Design the link between a linear guide block and the wall of the aluminium column that it guides. It has to go in from outside, after the column has been lowered over the rails.

Datum: the middle of the block's mounting face, z outward. The block is 48 ±0.1 mm wide across the rail and has four M6 threads, 8 deep, on a 35 × 35 square. The column's machined outer face lies at z = 10, as a band 63 mm long in the rail's direction. Through it goes a window 66 mm along the rail and 64 across. Beside the window are four M6 threads, 36 apart along the rail and 88 across, and two 8 mm dowel holes 88 apart on the middle line.

An emergency stop pushes 5.5 kN across the block, and up to 3.3 kN away from the rail. 800 a year.

The sideways 5.5 kN shouldn't rest on screw friction alone, so it gets solid stops at both faces.

Toward the column, two pressed 8 mm dowels take it at 5,500 / (2 × 50) = 55 MPa. Toward the block, two shoulders stand 7 mm high and 48.2 mm apart: 0.1 mm a side at nominal width, so the block always enters. If it slips that far, a shoulder bears at 14 MPa and bends at its 5.9 mm root at about 59 MPa, easy for 6061-T6.

The shape is a boss, 56 × 60 mm, that passes the window, under a flange 110 mm wide and 8 thick that lies on the column's outside. All screws are driven from there. Those for the block sit in 5 mm counterbores, so an M6 × 20 reaches 7 mm into the 8 mm thread.

It is milled from bar in two set-ups. Block face and flange face set the distance from rail to column, so no shims are planned.

CAD program (FreeCAD, mm):

```python
"""Guide seat. Goes in through a window of the column. A guide block is screwed between its shoulders, and its flange is screwed and dowelled to the column's milled land.
z = 0 is the block's face. An emergency stop puts 5.5 kN across a block: 55 MPa across the dowels, and 14 on a shoulder if the block slips that far."""

import FreeCAD as App
import Part
from FreeCAD import Vector

CLEARANCE = {3: 3.4, 4: 4.5, 5: 5.5, 6: 6.6, 8: 9, 10: 11}
COUNTERBORE = {3: 6.2, 4: 7.5, 5: 9.5, 6: 11, 8: 14.5, 10: 17.5}
TIGHT = 0.01
COLUMN = 200
MAST_W = 100
RAIL_SEAT = 1
SLIDER_W = 48
SLIDER_H = 40
SLIDER_HOLES = 35
RAIL_X = MAST_W / 2 - RAIL_SEAT
SEAT_L, SEAT_W, SEAT_T, SEAT_BOSS, SEAT_SHOULDER, SEAT_SUNK = 56, 110, 8, 60, 7, 5  # a block's seat: its flange, its boss's width, the shoulders beside the block
SEAT_PLAY = 0.1  # between a block and each shoulder: the block's width holds 0.1 each way, the seat's 0.04
SEAT_HOLES = (36, 88)
SEAT_DOWEL = (8, 18)
LAND = 1
SEAT_RISE = COLUMN / 2 - LAND - RAIL_X - SLIDER_H  # from a block's face to the land


def box_down(length, width, height, z=0):
    return Part.makeBox(length, width, height, Vector(-length / 2, -width / 2, z - height))


def drill(shape, places, diameter, depth):
    return shape.cut([Part.makeCylinder(diameter / 2, depth, p, Vector(0, 0, -1)) for p in places])


def corners_of(width, length, z=0):
    return [Vector(x * width / 2, y * length / 2, z) for x in (-1, 1) for y in (-1, 1)]


def seat_dowels(z):
    return [Vector(0, y * SEAT_HOLES[1] / 2, z) for y in (-1, 1)]


back = SEAT_RISE + SEAT_T
seat = box_down(SEAT_L, SEAT_W, SEAT_T, back)
seat = seat.fuse(box_down(SEAT_L, SEAT_BOSS, back + SEAT_SHOULDER, back)).removeSplitter()
seat = seat.cut(box_down(SEAT_L, SLIDER_W + 2 * SEAT_PLAY, SEAT_SHOULDER))
slider_holes = corners_of(SLIDER_HOLES, SLIDER_HOLES, back)
seat = drill(seat, slider_holes, COUNTERBORE[6], SEAT_SUNK)
seat = drill(seat, slider_holes, CLEARANCE[6], back)
seat = drill(seat, corners_of(*SEAT_HOLES, back), CLEARANCE[6], SEAT_T)
seat = drill(seat, seat_dowels(back), SEAT_DOWEL[0] - 2 * TIGHT, SEAT_T)

result = seat.removeSplitter()
Part.show(result)
```
